- What it does: carries a wire guide beside the fixed head of a cage welder, and the welder's stop station.
- Place: alongside an upright post, from 705 to 1,505 mm above the bed. The guide's face is 155 mm out from the post. Its front face is flush with the post's, 100 mm before the head's middle plane; its back is 100 behind it.
- Supports: a 10 mm web from the post meets it along the middle plane, and a 10 mm cap closes each end.
- Connector box: on the post's back face, from 830 to 1,070 mm above the bed. It stands 55 mm out past the post's side, toward the guide.
- Wire guide: M12 bolts 100 mm apart, with nuts behind. It needs 400 mm of height setting.
- Stop station: on the front face, centred 1,300 up and 37.5 mm in from the guide's face. Its foot is 72 wide and 140 high, with four M6 screws at 40 × 122.
- Load: the guide's weight and the pull of its wire, not yet measured. Expect weld spatter.
- Quantity: 60 a year.

One 800 mm length of 200 × 75 channel in S235, sawn square, offers both faces that are asked for. The web takes the wire guide, and the front flange takes the stop station, whose 72 mm foot fits on the 75 mm.

The web has seven rows of two 14 mm holes, 100 mm apart both ways. A guide bolted to two rows can move by five steps, 500 mm, where 400 is needed. Setting goes in steps of 100; the holes add 2 mm of play round an M12 bolt.

The open side faces the post. The flanges end 155 − 75 = 80 mm from it, and through that gap a hand reaches the nuts. At the back the connector box leaves only 80 − 55 = 25 mm of it, so the rear nuts at 905 and 1,005 mm up are reached from above or below the box. The holes lie 50 mm either side of the middle, so a nut clears both the supporting web and the flanges.

The station's four M6 threads go through the 9 mm front flange only. The bracket's stiffness under the wire's pull has to be tried with the guide fitted.

The model, in CadQuery:

```python
"""Bracket channel.

X points up, from the middle of its length, 1,105 mm above the bed. -Y is the front.
The guide's face is on z = 0, and +Z points to the post.
"""

import cadquery as cq

CHANNEL_W, CHANNEL_H, CHANNEL_T = 200, 75, 9  # hot-rolled; its flanges' taper and root radii are left out
FLANGE_Y = CHANNEL_W / 2
BRACKET_L = 800
BRACKET_Z = 1105
BRACKET_HOLE_D, BRACKET_HOLE_PITCH, BRACKET_HOLE_ROWS = 14, 100, 7  # heights for the wire guide
STATION_Z = 1300
STATION_SCREWS = (40, 122, 2, 2)


def channel(length):
    """A channel along X, the outer face of its web on z = 0."""
    inside = (
        cq.Workplane("XY", origin=(0, 0, CHANNEL_T))
        .box(length, CHANNEL_W - 2 * CHANNEL_T, CHANNEL_H, centered=(True, True, False))
    )
    return (
        cq.Workplane("XY")
        .box(length, CHANNEL_W, CHANNEL_H, centered=(True, True, False))
        .cut(inside)
    )


rail = (
    channel(BRACKET_L)
    .faces("<Z")
    .workplane(origin=(0, 0, 0))
    .rarray(BRACKET_HOLE_PITCH, BRACKET_HOLE_PITCH, BRACKET_HOLE_ROWS, 2)
    .hole(BRACKET_HOLE_D)
)

# the front flange carries the stop station
station = cq.Plane(
    origin=(STATION_Z - BRACKET_Z, -FLANGE_Y, CHANNEL_H / 2),
    xDir=(0, 0, 1),
    normal=(0, -1, 0),
)
screws = cq.Workplane(station).rarray(*STATION_SCREWS).circle(6 / 2).extrude(-CHANNEL_T)

result = rail.cut(screws)
```
